Anything that opens our circuit breaker does so by turning one small shaft 16°. We need the lever on that shaft through which they all act; 4,000 a year.

Zero is the shaft's axis at the breaker's middle: x right, y rearward, z up, in mm. At rest the shaft's flat faces forward at y -4, from x -50.7 to -13.3, with M3 threads at x -42 and -22.

Pushing forward at z 25 to 31: plungers at x -95, -42 and -10, and a reset button at x -106 to -101. The strongest gives 32 N, at x -95. The open button's rod pushes rearward at x -25.5, z -16.5.

A return spring presses forward at z -14, x -51 to -46. An adjustable rest must meet a shelf edge at y -2.5, x -32, z 9.5. With the shaft turned, an edge at y 10.3, z -17.9 must lift a pawl at x -23 to -20.

The left frame plate, x -60 to -56, reaches up to z 8.

Four pushers stand in a row almost 100 mm long, but the shaft's flat is only 37 long. The lever is therefore a foot 37 wide on the flat, with a bar 102.5 long across its top. It is laser cut from 2 mm DC01, folded once and zinc plated; 4,000 a year don't need a blanking die.

**Bar.** It spans z 17 to 32, behind which all plungers and the reset button lie. Its long left arm crosses above the frame plate. The outermost plunger bends it at the root with 32 x 44.5 = 1,420 N mm, so the arm deepens there from 15 to 19 mm: 1,420/12.7 = 112 MPa.

**Foot.** It reaches down to z -22, to give the open button and the return spring their lever arms. Its lower edge is folded rearward into a lip that ends at y 5. Turned by 16°, the lip's upper corner arrives where the pawl must be lifted.

**Holes.** Two of 3.4 take the screws to the shaft. An M3 thread at z 9.5 takes a setting screw, whose tip is the adjustable rest.

The model, in OpenSCAD:

```openscad
// Trip paddle. About its shaft. The open button pushes below it, both releases, the trip actuator and the reset button on the bar above; the lip lifts the anti-pumping pawl.

$fn = 96;

CLEAR = 3.4;  // clearance holes
RESET_X = -98.5;
HALF_FLAT = 4;
PADDLE_T = 2;
PADDLE_BEND = 1;
PADDLE_Z = [-22, 32];
PADDLE_HEAD = 17;
TRIP_SCREWS = [-42, -22];
TRIP_LIP = 5;  // the lip on the trip paddle's foot ends so far behind its shaft
SETTING_THREAD = 3;
SETTING_AT = [(TRIP_SCREWS[0] + TRIP_SCREWS[1]) / 2, 9.5];
SHUNT_X = -10;

left = TRIP_SCREWS[0] - 8.5;
right = TRIP_SCREWS[1] + 8.5;
low = PADDLE_Z[0];
top = PADDLE_Z[1];
t = PADDLE_T;
bar = [RESET_X - 8, SHUNT_X + 6];
y = -HALF_FLAT - t / 2;
corner = 1;  // radius of the head's corners
lap = 4;  // the head runs so far down into the foot
eps = 0.01;

function arc(r, from, to, centre, steps = 24) =
    [for (i = [0:steps]) let (a = from + (to - from) * i / steps) centre + r * [cos(a), sin(a)]];

// Rounds the outer and the inner corners of a profile.
module rounded(r) {
    offset(r = -r) offset(delta = r)
        offset(r = r) offset(delta = -r)
            children();
}

// Extrudes an (x, z) profile through the sheet, and past both faces by extra.
module across_sheet(extra = 0) {
    translate([0, y + t / 2 + extra, 0])
        rotate([90, 0, 0])
            linear_extrude(t + 2 * extra)
                children();
}

module head() {
    across_sheet()
        rounded(corner)
            polygon([
                [left, -lap], [right, -lap],
                [right, PADDLE_HEAD], [bar[1], PADDLE_HEAD],
                [bar[1], top], [bar[0], top],
                [bar[0], PADDLE_HEAD], [left, PADDLE_HEAD - 4]
            ]);
}

// The bent sheet below the shaft, with the lip at its end.
module foot() {
    bend = [y + t / 2 + PADDLE_BEND, low + t + PADDLE_BEND];
    translate([left, 0, 0])
        rotate([90, 0, 90])
            linear_extrude(right - left)
                polygon(concat(
                    [[y + t / 2, 0], [y - t / 2, 0]],
                    arc(PADDLE_BEND + t, 180, 270, bend),
                    [[TRIP_LIP, low], [TRIP_LIP, low + t]],
                    arc(PADDLE_BEND, 270, 180, bend)
                ));
}

difference() {
    union() {
        foot();
        head();
    }
    across_sheet(eps) {
        for (x = TRIP_SCREWS)
            translate([x, 0]) circle(d = CLEAR);
        translate(SETTING_AT) circle(d = SETTING_THREAD);
    }
}
```
